This closes the floor of a transformer case along its rear wall and holds the glands of the load cables. The case has an open bottom, which the floor that it stands on closes. Stand outside that wall: x runs right from its middle, y inward from its outer face. The wall ends at x = ±889.

The plate rests on rail flanges 48 mm deep along the rear and both ends. M6 threads wait at (±250, 34), (±750, 34) and (±855, 135). The corner posts reach 96 mm along each wall. Covers hang down to the plate's level and reach 20 mm inward. A beam starts at y = 321.

Three cables rise to each terminal, centred on x = -540, -270, 0 and 540, and an earth cable near x = 112, all in M40 glands at y = 205. Allow 60 mm for each gland. A trip cable enters at (270, 205) through an M20 gland. Each line carries 1104 A, and the cables' weight hangs on the terminals. 100 a year.

Cables of one phase pass through holes of their own, and a steel plate would form a magnetic ring round 1104 A and heat up. The plate is therefore 3 mm aluminium 5052, laser cut and bent, and left uncoated.

It covers x = ±865 and starts at y = 24, so it clears the covers by 4 mm and still lies 24 mm onto the rails. The two rear corners are notched to 115 mm from each wall, past the posts. That leaves an opening 67 mm square inside the rails at each corner, which the floor under the case closes.

The inner edge has no rail under it. A lip turned down there, 30 mm high overall, stiffens it against the tightening of the glands. It ends at x = ±835, 6 mm clear of the end rails, and stands 22 mm from the beam.

The thirteen M40 holes are 40.3 mm. Those of one terminal are 65 mm apart, and the earth gland sits at x = 130 to keep that pitch from its neighbour. The M20 hole is 20.3 mm.

The part in build123d (millimetres):

```python
"""LV entry plate."""

from build123d import *

LENGTH = 1778
DEPTH = 1270
FRAME_T = 3
FLANGE_SCREW_IN, LONG_FLANGE_SCREWS, END_FLANGE_SCREWS = 34, (-750, -250, 250, 750), (-500, 0, 500)
ENTRY_IN, ENTRY_W, ENTRY_LIP, ENTRY_NOTCH, GLAND_PITCH = 24, 266, 30, 115, 65
LV_GLAND_Y = 430
LEG_PITCH = 540
CLEAR = {4: 4.5, 6: 7, 8: 9, 10: 11, 12: 13.5, 16: 18, 20: 22, 30: 33}
GLAND_HOLE, ALARM_GLAND_HOLE = 40.3, 20.3  # for glands M40 and M20
LEG_XS = (LEG_PITCH, 0, -LEG_PITCH)  # phases 1, 2, 3; here and in the next two lines x is the case's, which runs opposite to the plate's
TIE_XS = (-LEG_PITCH / 2, LEG_PITCH / 2)
CONDUIT_X, NEUTRAL_X = TIE_XS
BOTH = (-1, 1)
ON_BASE = (Align.CENTER, Align.CENTER, Align.MIN)


def outline(points):
    """A face through the points, looking up."""
    turn = sum(a[0] * b[1] - a[1] * b[0] for a, b in zip(points, [*points[1:], points[0]]))
    return Face(Wire.make_polygon(points if turn > 0 else points[::-1]))


def folded(points, thickness, radii):
    """The section of a folded sheet whose middle line runs through the points; radii: inside, one for all bends or one each."""
    points = [Vector(*p) for p in points]
    ways = [(b - a).normalized() for a, b in zip(points, points[1:])]
    lefts = [Vector(-w.Y, w.X) for w in ways]
    halves = [(a + b) * (thickness / 2 / (1 + a.dot(b))) for a, b in zip([lefts[0], *lefts], [*lefts, lefts[-1]])]
    rim = [p - h for p, h in zip(points, halves)] + [p + h for p, h in zip(points, halves)][::-1]
    with BuildSketch(mode=Mode.PRIVATE) as section:
        add(outline([(p.X, p.Y) for p in rim]))
        for k in range(1, len(points) - 1):
            radius = radii[k - 1] if isinstance(radii, tuple) else radii
            inward = halves[k] if ways[k - 1].cross(ways[k]).Z > 0 else -halves[k]
            fillet(section.vertices().sort_by_distance(points[k] + inward)[0], radius)
            fillet(section.vertices().sort_by_distance(points[k] - inward)[0], radius + thickness)
    return section.sketch


def pierce(points, size, plane=Plane.XY, reach=30, square=False):
    """Cuts round or square holes at points of a plane, so far to each side of it."""
    with BuildSketch(plane, mode=Mode.PRIVATE) as holes:
        with Locations(*points):
            Rectangle(size, size) if square else Circle(size / 2)
    extrude(holes.sketch, reach, both=True, mode=Mode.SUBTRACT)


glands = [x + k * GLAND_PITCH for x in (*LEG_XS, -NEUTRAL_X) for k in (-1, 0, 1)] + [2 * GLAND_PITCH]
gland_y = LV_GLAND_Y
alarm = True

edge, half = ENTRY_IN + ENTRY_W, LENGTH / 2 - ENTRY_IN
lip = [(ENTRY_IN, FRAME_T / 2), (edge + 2.5 * FRAME_T, FRAME_T / 2), (edge + 2.5 * FRAME_T, FRAME_T - ENTRY_LIP)]
screws = [(x, FLANGE_SCREW_IN) for x in LONG_FLANGE_SCREWS] + [(s * (LENGTH / 2 - FLANGE_SCREW_IN), DEPTH / 2 - END_FLANGE_SCREWS[-1]) for s in BOTH]
with BuildPart() as part:
    with Locations((0, ENTRY_IN + ENTRY_W / 2)):
        Box(2 * half, ENTRY_W, FRAME_T, align=ON_BASE)
    extrude(Plane.YZ * folded(lip, FRAME_T, 1.5 * FRAME_T), half - ENTRY_LIP, both=True)
    pierce([(s * LENGTH / 2, 0) for s in BOTH], 2 * ENTRY_NOTCH, square=True)
    pierce(screws, CLEAR[6])
    pierce([(x, DEPTH / 2 - gland_y) for x in glands], GLAND_HOLE)
    if alarm:
        pierce([(-CONDUIT_X, DEPTH / 2 - gland_y)], ALARM_GLAND_HOLE)

result = part.part
```
